- Holds down the ball rail of a linear axis from below, inside an aluminium beam.
- It slides in from the beam's end, into a T-slot under the rail: mouth 4.6, lips 2.2 thick, inside 8.5 wide and 4.8 high. The lips' lower edges and the slot's inside corners are rounded 0.4. The slot is 630 long.
- The rail is 612 long, with eleven M4 screws at 60 pitch, symmetrical about its middle. The screws' tips reach 6.3 below the rail's seat, which is the top of the lips.
- Worst pull: about 3.7 kN on one screw, when someone leans on the overhung motor.
- Needed: 500 a year.

One strip replaces eleven loose nuts. It brings all the threads under the rail at once, and spreads each screw's pull along the soft lips.

It is bright flat bar of C45, 8 × 4, sawn to the rail's 612 mm, then drilled and tapped in a jig and blackened. The 8 mm width slides in the 8.5 slot and reaches 1.7 mm under each lip. The lip is flat only from 2.7 to 3.85 mm off the middle, so as drawn the strip's square edges, at 4 mm, land on the slot's rounded corners and hold it 0.03 mm off the flat. Its long edges must be chamfered 0.4 mm, which clears the corners even with the strip pushed to one side. Centred, it then bears flat on 0.9 mm of each lip. The 4 mm thickness leaves 0.8 mm of height, so the strip runs in freely.

With the strip drawn up against the lips, the screws pass right through it, so nearly all 4 mm of thread carry. At 3.7 kN the thread sees roughly 3,700 / (π × 4 × 4 × 0.75) = 98 MPa in shear, which is modest for this steel.

CAD program (build123d, mm):

```python
"""Nut strip. z = 0 is its top, which is drawn up against the lips, 2.2 below the rail's seat."""

from build123d import *

RAIL_L = 612
RAIL_PITCH = 60
RAIL_HOLES = 11
STRIP_W, STRIP_T = 8, 4
RAIL_SPOTS = [(0, (k - (RAIL_HOLES - 1) / 2) * RAIL_PITCH) for k in range(RAIL_HOLES)]
DOWN = (Align.CENTER, Align.CENTER, Align.MAX)


def facing(way, at):
    """The plane of a face that looks that way, at that coordinate; on upright faces its y is the height."""
    normal, across = {"+X": ((1, 0, 0), (0, 1, 0)), "-X": ((-1, 0, 0), (0, -1, 0)), "+Y": ((0, 1, 0), (-1, 0, 0)),
                      "-Y": ((0, -1, 0), (1, 0, 0)), "+Z": ((0, 0, 1), (1, 0, 0)), "-Z": ((0, 0, -1), (1, 0, 0))}[way]
    return Plane(tuple(abs(n) * at for n in normal), across, normal)


def on(way, at, spots):
    return [facing(way, at).location * Pos(*spot) for spot in spots]


def drilled(places, d, depth):
    with Locations(*places):
        Cylinder(d / 2, depth, align=DOWN, mode=Mode.SUBTRACT)


with BuildPart() as strip:
    Box(STRIP_W, RAIL_L, STRIP_T, align=DOWN)
    drilled(on("+Z", 0, RAIL_SPOTS), 4, STRIP_T)

result = strip.part
```
